Where the lead leaves a splash-proof servo, water must be kept out and a tug must not pull the seal from the wall. The lead is a flat ribbon of three wires, each 1.2 mm in diameter at 1.25 mm pitch, and it crosses a notch 5.4 mm wide and 2.9 mm high with top corners of 0.7 mm radius, its middle 1.45 mm above the flat cover that closes the notch from below. The cover's rubber seal cord, 0.5 mm thick in a groove 0.72 mm wide and 0.37 mm deep, runs on under the notch. The wall is flat outside and hollow inside to a radius of 5.95 mm, 1.2 mm thick at the middle of the notch, and a circuit board begins 1.85 mm inside it. It works outdoors from -10 to 50 °C near grease, and 200,000 are needed a year.

Nitrile rubber resists grease and stays soft at -10 °C. The part is compression moulded, with a side core for the lead's slot.

The body is 0.2 mm larger than the notch on every side: 5.8 mm wide and 3.3 mm high. Closing the cover therefore squeezes it against all four faces and inward onto the wires. The slot follows the ribbon, with three 1.2 mm holes joined by webs 0.6 mm high, because a plain rectangular slot would leave channels between the round wires.

A flange on each side of the wall stops the grommet moving in or out with the lead. Both reach 0.7 mm past the notch at the sides and top. The outer one is 0.8 mm thick and flat. The inner one is rounded to follow the hollow wall, and ends 0.15 mm before the board. The underside is flat, to seal on the cover and on its cord, which stands 0.13 mm proud, and to part the mould.

The model, in OpenSCAD:

```openscad
// Grommet. Sits in the notch with a flange on each side of the wall. Notch and bottom cover squeeze it all round, onto the lead.
//
// Drawn in its place in the case: x = y = 0 is the axis of the wall's hollow, +Y points outward, and the cover's face is at z = 3.5.

$fn = 96;
eps = 0.01;

WIDTH = 14;
LOWER_SEAM = 3.5;
UPPER_SEAM = 18.2;
DECK = 24;
WALL = 1.05;
DRAFT = 0.6;
SLOPE = tan(DRAFT);
REAR = WIDTH / 2;
FLARE = (UPPER_SEAM - LOWER_SEAM) * SLOPE;  // draft makes the middle case this much wider, a side, at its open end
ROOM_R = WIDTH / 2 - WALL;  // the inside at both seams
NOTCH_W = 5.4;
NOTCH_H = 2.9;
FLANGE = 0.7;
FLANGE_T = 0.8;
GROMMET_SQUEEZE = 0.2;
LEAD_WEB = 0.6;  // the grommet's slot follows the ribbon, and narrows to this between its wires
BOARD_REAR = 4.1;
LEAD_D = 1.2;
LEAD_PITCH = 1.25;
LEAD_Z = LOWER_SEAM + NOTCH_H / 2;

inner = BOARD_REAR + 0.15;
outer = REAR + FLARE;

// Stands an outline up in XZ and extrudes it outward, from y = from to y = to.
module extrude_y(from, to) {
    translate([0, to, 0])
        rotate([90, 0, 0])
            linear_extrude(to - from)
                children();
}

// The outline of the lead's notch in the rear wall, open toward the bottom cover.
module notch(more = 0, lower = 0) {
    w = NOTCH_W + 2 * more;
    h = NOTCH_H + more + lower;
    r = FLANGE + more;
    translate([0, LOWER_SEAM - lower])
        hull() {
            translate([-w / 2, 0])
                square([w, h - r]);
            for (x = [-1, 1])
                translate([x * (w / 2 - r), h - r])
                    circle(r);
        }
}

module ribbon_section() {
    translate([0, LEAD_Z]) {
        square([2 * LEAD_PITCH, LEAD_WEB], center = true);
        for (i = [-1:1])
            translate([i * LEAD_PITCH, 0])
                circle(d = LEAD_D);
    }
}

difference() {
    union() {
        intersection() {
            extrude_y(inner, ROOM_R)
                notch(FLANGE, GROMMET_SQUEEZE);
            cylinder(h = DECK, d = 2 * ROOM_R - 0.1);  // the inner flange follows the round wall
        }
        extrude_y(inner, outer + eps)
            notch(GROMMET_SQUEEZE, GROMMET_SQUEEZE);
        extrude_y(outer, outer + FLANGE_T)
            notch(FLANGE, GROMMET_SQUEEZE);
    }
    extrude_y(0, 2 * REAR)
        ribbon_section();
}
```
